The front half of a camera head's housing encloses its drives and electronics and braces the frame. Datum: x from the pan axis, height z from the base's lowest face, depth from the seam with the rear cover.

- Stands on the floor plate, z 84: M4 screws from below at x -28, depth 68, and x 60, depth 40. That plate is 74 deep up to x 12, then narrows evenly to 53.5 at its back edge, x 94.
- Meets the side plate at x -56: M4 at depth 68, z 100 and 166; depth 34, z 280. That plate is 74 deep up to z 206, 42 deep from z 270 to its top at 289.
- Rear cover, M4 threads at (x, z): (-30, 281), (27.5, 281), (73.5, 277), (88.5, 110), (88.5, 172.5), (88.5, 235).
- Access panel 81 x 150, centred at x 41, z 172, seated at depth 48, five M3 screws at (x, z): (4.5, 101), (4.5, 243), (77.5, 101), (77.5, 172), (77.5, 243).
- Outer limits: x 100, z 300, depth 80.
- Helps to carry 13 N m of bending from the side plate.
- Flight-case knocks, indoors.
- 200 a year, to a tight price.

A deep shell with a sunken panel, sloping shoulders and bosses is a casting's shape. At 200 a year and a tight price a die wouldn't pay, so it is sand-cast in A356, then powder coated. Metal also braces the side plate, which a thin plastic shell would do less well.

Walls are 3.5 mm with 1° of draft. Most outer edges are rounded to 12 mm, which suits both the sand and knocks. The seam, the faces to floor and side plate, and the panel's seat are milled.

The panel's recess has walls drafted at 12°, and a ledge 8 mm wide and 4.5 thick that takes the M3 threads. Bosses for the plates' M4 screws have 8 mm of thread. The seam screws' heads sit 27 or 42 mm from the seam, in notches open to the outside, so a key reaches them with the housing closed. The notches leave only about 2 mm of wall to the inside. Between the back notches and the panel's recess the wall thins from 2.5 mm at the panel's seat to 1.3 mm where the rim's rounding begins, and ends in a sharp edge. That is a weak spot for knocks, and the edge must be filed blunt before coating. A small step round the top follows the side plate up to z 289.

The part in CadQuery (millimetres):

```python
"""Front cover. Here x is the brief's x, y its height z, and z its depth from the seam."""

import math
import cadquery as cq

UP = (0, 0, 1)
LEFT = (-1, 0, 0)
FORWARD = (0, -1, 0)


def polar(r, degrees):
    return (r * math.cos(math.radians(degrees)), r * math.sin(math.radians(degrees)))


def grid(x, y, dx, dy):
    return [(x + i * dx / 2, y + j * dy / 2) for i in (-1, 1) for j in (-1, 1)]


PLATE_T = 10  # floor and side plate
FLOOR_Z = 74  # underside of the housing
SIDE_X = -66  # outer face of the side plate
INNER_X, FLOOR_TOP = SIDE_X + PLATE_T, FLOOR_Z + PLATE_T
BACK_X, TOP_Z, CORNER_R, BLEND_R = 94, 286, 36, 12
HALF_W = 74
SHOULDER_Z, SHOULDER_SLOPE = 206, 1 / 2
TAPER_X, TAPER_SLOPE = 12, 1 / 4
HUMP_X, HUMP_W, HUMP_Z, HUMP_R, HUMP_BLEND = -39.5, 42, 289, 4, 4
NECK_Z = SHOULDER_Z + (HALF_W - HUMP_W) / SHOULDER_SLOPE
WALL, DRAFT, BOSS_D, BOSS_L = 3.5, 1, 11, 13
PANEL_AT, PANEL_W, PANEL_H, PANEL_R, PANEL_GAP = (41, 172), 81, 150, 6, 0.5
RECESS_Y, RECESS_DRAFT, PANEL_SEAT = 48, 12, 1.5
FRAME_T, FRAME_W = 4.5, 8  # the ledge under a panel
PANEL_BOLTS = grid(0, 0, 73, 142) + [(36.5, 0)]
CORNER_BOLT = polar(CORNER_R - 5, 60)
COVER_BOLTS = [
    (-30, TOP_Z - 5),
    (27.5, TOP_Z - 5),
    (BACK_X - CORNER_R + CORNER_BOLT[0], TOP_Z - CORNER_R + CORNER_BOLT[1]),
    *((BACK_X - 5.5, 110 + 62.5 * k) for k in range(3)),
]
COVER_SEATS, NOTCH_W = (27, 42), 8  # from the seam to the heads of the upper and of the back screws
SIDE_BOLTS = [(68, 100), (68, 166), (34, 280)]  # depth and height of the screws from side plate to cover
FLOOR_BOLTS = [(-28, 68), (60, 40)]  # x and depth of the screws from floor to cover
BOLT_HOLE_D, PANEL_THREAD_D = 4.5, 3
THREAD_D, THREAD_L, PITCH, TAP_DRILL = 4, 8, 0.7, 3.3  # the blind M4 threads for side plate and floor

OVERRUN = 8  # the cast shell runs this far past its milled seam face
CAST_R = 2.5
FAR_LEFT, FAR_LOW = INNER_X - 2 * BLEND_R, FLOOR_TOP - 2 * BLEND_R
LEAN = OVERRUN * math.tan(math.radians(DRAFT))


def oblong(at, width, height, radius, grow=0.0):
    return (
        cq.Sketch()
        .rect(width + 2 * grow, height + 2 * grow)
        .vertices()
        .fillet(radius + grow)
        .moved(cq.Location((at[0], at[1], 0)))
    )


def to_wall(x, y):
    """The way from a seam screw to the nearest wall."""
    return cq.Vector(max(x - BACK_X + CORNER_R, 0), max(y - TOP_Z + CORNER_R, 0), 0).normalized()


def outward_slot(x, y, width):
    way = to_wall(x, y)
    angle = math.degrees(math.atan2(way.y, way.x))
    return cq.Sketch().slot(8, width, angle).moved(cq.Location(cq.Vector(x, y, 0) + way * 4))


def prism(sketch, z0, z1):
    return cq.Workplane("XY", origin=(0, 0, z0)).placeSketch(sketch).extrude(z1 - z0)


def flared(section, z, height, draft):
    """A prism that widens upwards. The section is a function of its growth."""
    top = section(height * math.tan(math.radians(draft))).moved(cq.Location((0, 0, height)))
    return cq.Workplane("XY", origin=(0, 0, z)).placeSketch(section(0), top).loft()


def root(body, *parts):
    """The edges where the parts of a body run into one another."""
    own = cq.Compound.makeCompound([e for part in parts for e in part.edges().vals()])

    def is_root(edge):
        at = edge.positionAt(0.5)
        inside = at.z > 0.1 - OVERRUN and at.x > FAR_LEFT + 2 and at.y > FAR_LOW + 2
        return inside and own.distance(cq.Vertex.makeVertex(at.x, at.y, at.z)) > 1e-3

    return body.edges().filter(is_root)


def cover_form(wall):
    """The skin of half the housing, or the room that lies a wall inside it."""
    back, top, radius = BACK_X - wall + LEAN, TOP_Z - wall + LEAN, CORNER_R - wall
    form = (
        cq.Workplane("XY", origin=(0, 0, -OVERRUN))
        .moveTo(FAR_LEFT, FAR_LOW)
        .lineTo(back, FAR_LOW)
        .lineTo(back, top - radius)
        .tangentArcPoint((back - radius, top), relative=False)
        .lineTo(FAR_LEFT, top)
        .close()
        .extrude(HALF_W - wall + OVERRUN, taper=DRAFT)
    )
    for at, normal in (
        ((0, SHOULDER_Z, HALF_W), (0, SHOULDER_SLOPE, 1)),
        ((TAPER_X, 0, HALF_W), (TAPER_SLOPE, 0, 1)),
    ):
        slope = cq.Workplane(cq.Plane(at, normal=normal)).workplane(offset=-wall)
        form = form.cut(slope.rect(800, 800).extrude(200))
    return (
        form.edges()
        .filter(
            lambda e: e.Center().x > FAR_LEFT + 3
            and e.Center().y > FAR_LOW + 3
            and e.BoundingBox().zmin > 0
        )
        .fillet(BLEND_R - wall)
    )


def hump():
    """The step that follows the side plate's top."""
    low, right, top = NECK_Z - 8, HUMP_X + LEAN, HUMP_Z + 3 * LEAN
    return (
        cq.Workplane("XY", origin=(0, 0, -OVERRUN))
        .polyline([(FAR_LEFT, low), (right, low), (right, top), (FAR_LEFT, top)])
        .close()
        .extrude(HUMP_W + OVERRUN, taper=DRAFT)
        .edges()
        .filter(lambda e: e.Center().x > FAR_LEFT + 3 and e.Center().y > low + 3 and e.Center().z > 0)
        .fillet(HUMP_R)
    )


def recess(wall, floor):
    """The drafted well of a panel, grown by a wall."""
    grow = PANEL_GAP + wall + (floor - RECESS_Y) * math.tan(math.radians(RECESS_DRAFT))
    return flared(
        lambda g: oblong(PANEL_AT, PANEL_W, PANEL_H, PANEL_R, grow + g),
        floor,
        HALF_W + 2 - floor,
        RECESS_DRAFT,
    )


def cover_room():
    """What the sand fills inside a cover."""
    room = cover_form(WALL)
    for x, y in COVER_BOLTS:
        boss = flared(lambda g: outward_slot(x, y, BOSS_D + 2 * g), -OVERRUN - 1, HALF_W + OVERRUN, DRAFT)
        room = root(room.cut(boss), room, boss).fillet(CAST_R)
    for y, z in SIDE_BOLTS:
        high = z > NECK_Z
        boss = flared(
            lambda g: oblong((INNER_X - 15, z + 4 * high), 2 * (BOSS_L + 15), BOSS_D + 8 * high, 3, g),
            y - BOSS_D / 2,
            25,
            3 * DRAFT,
        )
        if high:
            room = room.cut(boss)
        else:
            room = root(room.cut(boss), room, boss).fillet(CAST_R)
    for x, y in FLOOR_BOLTS:
        boss = flared(
            lambda g: oblong((x, FLOOR_TOP - 15), BOSS_D, 2 * (BOSS_L + 15), 3, g),
            y - BOSS_D / 2,
            35,
            3 * DRAFT,
        )
        room = root(room.cut(boss), room, boss).fillet(CAST_R)
    room = room.cut(recess(WALL, RECESS_Y - FRAME_T))
    # The ledge runs on into the back wall, so that the core has no thin fin there.
    ledge = flared(
        lambda g: oblong((BACK_X, PANEL_AT[1]), PANEL_W / 2, PANEL_H, CAST_R, g),
        RECESS_Y - FRAME_T,
        20,
        RECESS_DRAFT,
    )
    return room.cut(ledge)


def cover_skin():
    """The outside of a cover as cast, running past the faces that are milled."""
    floor = RECESS_Y + PANEL_SEAT
    skin = (
        cover_form(0)
        .cut(recess(0, floor))
        .faces(cq.selectors.NearestToPointSelector((PANEL_AT[0], PANEL_AT[1], floor)))
        .edges()
        .fillet(CAST_R)
    )
    step = hump()
    return root(skin.union(step), skin, step).fillet(HUMP_BLEND)


def blind_thread(mouth, facing):
    """A blind tapped hole. It ends in the drill's point."""
    drill_depth = THREAD_L + 2 * PITCH
    cutter = (
        cq.Workplane("XZ")
        .polyline(
            [
                (0, 0),
                (THREAD_D / 2, 0),
                (THREAD_D / 2, -THREAD_L),
                (TAP_DRILL / 2, -THREAD_L),
                (TAP_DRILL / 2, -drill_depth),
                (0, -drill_depth - 0.18 * TAP_DRILL),
            ]
        )
        .close()
        .revolve(360, (0, 0, 0), (0, 1, 0))
    )
    return cq.Workplane(obj=cutter.val().moved(cq.Plane(mouth, normal=facing).location))


milled = cq.Workplane("XY", origin=(INNER_X, FLOOR_TOP, 0)).box(
    BACK_X + 1 - INNER_X, HUMP_Z + 1 - FLOOR_TOP, HALF_W + 1, centered=False
)
panel_seat = oblong(PANEL_AT, PANEL_W, PANEL_H, PANEL_R, PANEL_GAP)
cover_window = oblong(PANEL_AT, PANEL_W - 2 * FRAME_W, PANEL_H - 2 * FRAME_W, 8)

cover = (
    cover_skin()
    .intersect(milled)
    .cut(cover_room())
    .cut(prism(panel_seat, RECESS_Y, RECESS_Y + PANEL_SEAT + CAST_R))
    .cut(prism(cover_window, RECESS_Y - FRAME_T, RECESS_Y))
)

for y, z in SIDE_BOLTS:
    cover = cover.cut(blind_thread((INNER_X, z, y), LEFT))
for x, y in FLOOR_BOLTS:
    cover = cover.cut(blind_thread((x, FLOOR_TOP, y), FORWARD))
cover = cover.cut(
    cq.Workplane("XY", origin=(PANEL_AT[0], PANEL_AT[1], RECESS_Y))
    .pushPoints(PANEL_BOLTS)
    .circle(PANEL_THREAD_D / 2)
    .extrude(-FRAME_T)
)

for bolts, seat in zip((COVER_BOLTS[:3], COVER_BOLTS[3:]), COVER_SEATS):
    for x, y in bolts:
        cover = cover.cut(prism(outward_slot(x, y, NOTCH_W), seat, HALF_W))
    cover = cover.cut(cq.Workplane("XY").pushPoints(bolts).circle(BOLT_HOLE_D / 2).extrude(seat))

result = cover
```
